This small mount joins a hand-set lever to the body of a toy car. It is pivot, click and overload release in one. Datum: the lever's axis; x forward, z up, y sideways, millimetres.
- Stands on a flat seat at z -1.7, 9.6 wide, x -16.9 to 2. The seat has a 2.15 hole at x -14.2 and a 2.6 hole at x -8.6, where a 2.3 self-tapping screw comes up 6 mm.
- The lever's two fins have inner faces at y ±5.2, are 1.4 thick, and have 3 mm eyes on the axis.
- Each fin has a 2.4 hole 15.3 from the axis, 151.5 degrees up from forward with the lever down, and a lower edge at z -2.
- The lever clicks at 0 and 40 degrees and holds about 0.5 N m there.
- The lever's underside is at z 14 at x -14, z 10 at x -6 and z 5 at x 0. A wall of it stands behind x -17.3.
- The fins pull up with 180 N in all. Above that they must slip off unharmed, and snap on again.
- 100,000 a year.

Springy clicks and a snap that is used again and again call for acetal, moulded in one piece. Slides on both sides form everything that faces the fins.

Two ears, 2 mm thick, stand forward from a cross wall and carry the trunnions. These are 3.1 mm at the root, 1.15 mm long and coned at 30 degrees, so they reach 0.85 mm into the eyes. Under overload the fins ride up the cones and the ears give way inward. The trunnions' tops are bevelled, so that the lever snaps on from above.

Two separate fingers, 1.3 mm thick, each carry a coned stud 0.8 mm high at 15.3 mm from the axis. A stud lies in the fin's hole at 0 degrees and under its edge at 40. Keeping fingers and ears apart lets the click stay light while the pivot is stiff.

A 2 mm peg stops the foot from turning about its single screw, whose boss has a 1.8 mm pilot, 8 mm deep. Two ribs brace the heel.

CAD program (build123d, mm):

```python
"""Hinge foot, drawn in the car's coordinates: the brief's datum, the lever's axis, lies at x 43.8, z 28.3."""

import math
from build123d import *

HINGE_X, HINGE_Z = 43.8, 28.3  # the tail lever's axis
DRAFT, LEAST_DRAFT = 1, 0.6
PILOT_D = 1.8
BOSS_D = 5
SHOULDER = [
    (-61.2, 0, 0, 0.6, 23.8, 7.5, 29.5),
    (-60.7, 11, -4, 0.6, 23.8, 7.5, 29.7),
    (-59.2, 20, -20, 0.9, 25, 7.5, 31.5),
    (-56.3, 26.3, -40, 1.8, 29, 7.5, 34),
    (-50.5, 30.4, -64, 1.9, 33.8, 8, 36.8),
    (-41.5, 32.6, -84, 1.4, 37, 9, 39),
    (-30, 33.6, -90, 1.6, 39, 10, 40.5),
    (-16, 34, -90, 1.9, 40.9, 9, 42),
    (2, 34, -90, 2.1, 43.8, 7.5, 45),
    (15, 33.3, -94, 1.7, 44.4, 6.8, 45.7),
    (25.5, 31.2, -103, 1.3, 42.2, 6.3, 43.7),
    (35, 28.2, -110, 1.1, 37.7, 6.4, 39.3),
    (43.3, 24.2, -118, 0.8, 31.8, 6.5, 33.5),
    (48.8, 20.4, -125, 0.6, 26.7, 6.4, 29.2),
    (52, 15.8, -135, 0.5, 23.2, 5.2, 26),
    (53.2, 8.5, -168, 0.5, 22.8, 2.6, 25),
    (53.4, 0, -180, 0.5, 22.8, 2.6, 25),
]
NOSE_X = SHOULDER[-1][0]
FOOT_Y, FOOT_Z, FOOT_H, FOOT_BACK, FOOT_SOLE = 4.9, 26.6, 9, 27.2, 1.2
FOOT_SCREW_X = 35.2
FOOT_PILOT = 8
FOOT_PEG_X = 29.6
FOOT_PEG_D = 2
FOOT_WEB = (FOOT_SCREW_X - 1, FOOT_SCREW_X + 1.4)  # the wall across the foot that its ears stand out from
EAR_R, EAR_T, TRUNNION_D, TRUNNION_L, TRUNNION_CONE, TRUNNION_BEVEL = 2.3, 2, 3.1, 1.15, 30, 34
FINGER_T, FINGER_FRONT, STUD_R, STUD_ANGLE = 1.3, 33.2, 15.3, 151.5
STUD_D = 2.6
STUD_L = 0.8
STUD_CONE = 35


def polar(r, angle):
    return r * math.cos(math.radians(angle)), r * math.sin(math.radians(angle))


def peg(at, way, d, length, draft=DRAFT):
    """A round boss or core pin: d across at `at`, narrowing along `way`."""
    plane = Plane(at, z_dir=way)
    return Solid.make_cone(d / 2, d / 2 - length * math.tan(math.radians(draft)), length, plane) if draft else Solid.make_cylinder(d / 2, length, plane)


def post(x, y, z0, z1, d, draft=DRAFT):
    """An upright peg, d across at z0 and narrowing toward z1."""
    return peg((x, y, z0), (0, 0, z1 - z0), d, abs(z1 - z0), draft)


def pilot(x, y, z0, z1):
    """The cored hole for a self-tapping screw, with its mouth at z0."""
    return post(x, y, z0, z1, PILOT_D, LEAST_DRAFT)


def pad(xs, ys, z0, z1, draft=DRAFT, r=0.0):
    """A block between two x and two y at z0, narrowing toward z1, with corners of radius r."""
    face, way = Face.make_rect(abs(xs[1] - xs[0]), abs(ys[1] - ys[0])), (0, 0, abs(z1 - z0))
    face = face.fillet_2d(r, face.vertices()) if r else face
    return Plane((sum(xs) / 2, sum(ys) / 2, z0), (1, 0, 0), (0, 0, z1 - z0)) * (Solid.extrude_taper(face, way, draft) if draft else Solid.extrude(face, way))


def about(middle, size):
    return middle - size / 2, middle + size / 2


def prism(corners, way):
    return Solid.extrude(Face(Wire.make_polygon(corners)), way)


STUD_X, STUD_Z = HINGE_X + polar(STUD_R, STUD_ANGLE)[0], HINGE_Z + polar(STUD_R, STUD_ANGLE)[1]

top, web = FOOT_Z + FOOT_H, FOOT_WEB
with BuildPart() as foot:
    with BuildSketch(Plane.XZ):  # the ears
        with BuildLine():
            nose = CenterArc((HINGE_X, HINGE_Z), EAR_R, 2, 63)
            Polyline(nose @ 1, (web[1], top), (web[0] + 0.1, top), (web[0], FOOT_Z), (HINGE_X + EAR_R + 0.05, FOOT_Z), nose @ 0)
        make_face()
    extrude(amount=FOOT_Y, both=True)
    add(pad((web[1] - 0.1, NOSE_X), about(0, 2 * (FOOT_Y - EAR_T) + 0.25), FOOT_Z + 12, FOOT_Z, LEAST_DRAFT), mode=Mode.SUBTRACT)
    with BuildSketch(Plane.XZ):  # the fingers
        Polygon((FOOT_BACK, FOOT_Z), (FINGER_FRONT, FOOT_Z), (FINGER_FRONT - 0.9, STUD_Z + 1.6), (STUD_X - 0.6, STUD_Z + 1.6), (STUD_X - 1.5, STUD_Z + 0.5), (FOOT_BACK + 0.3, FOOT_Z + 4), align=None)
    fingers = extrude(amount=FOOT_Y, both=True, mode=Mode.PRIVATE)
    add(fingers.cut(pad((0, NOSE_X), about(0, 2 * (FOOT_Y - FINGER_T) + 0.25), FOOT_Z + 12, FOOT_Z, LEAST_DRAFT)))
    add([pad((FOOT_BACK + 0.05, FOOT_SCREW_X), about(0, 2 * FOOT_Y), FOOT_Z, FOOT_Z + FOOT_SOLE, 0), post(FOOT_SCREW_X, 0, FOOT_Z, top + 0.4, BOSS_D + 0.2)])
    heel = prism([(x, -2, z) for x, z in ((FOOT_BACK + 0.3, FOOT_Z), (FOOT_BACK + 0.5, FOOT_Z + 2.5), (web[0] - 1.5, top), (web[0], top), (web[0], FOOT_Z))], (0, 4, 0))
    add([heel & pad((0, NOSE_X), about(0, 2.3), FOOT_Z, top + 1), pad((FOOT_BACK + 0.15, FOOT_BACK + 2), about(0, 5.8), FOOT_Z, FOOT_Z + 3.2)])  # the heel's two ribs
    add(post(FOOT_PEG_X, 0, FOOT_Z, FOOT_Z - 1.6, FOOT_PEG_D, 3))
    for s in (-1, 1):
        trunnion = peg((HINGE_X, s * FOOT_Y, HINGE_Z), (0, s, 0), TRUNNION_D, TRUNNION_L, TRUNNION_CONE)
        add(trunnion.split(Plane((0, s * (FOOT_Y + TRUNNION_L), HINGE_Z + 0.1), z_dir=(0, -s, -math.tan(math.radians(TRUNNION_BEVEL))))))  # bevelled on top, where the fin snaps over it
        add(peg((STUD_X, s * FOOT_Y, STUD_Z), (0, s, 0), STUD_D, STUD_L, STUD_CONE))
    add(pilot(FOOT_SCREW_X, 0, FOOT_Z, FOOT_Z + FOOT_PILOT), mode=Mode.SUBTRACT)

result = foot.part
```
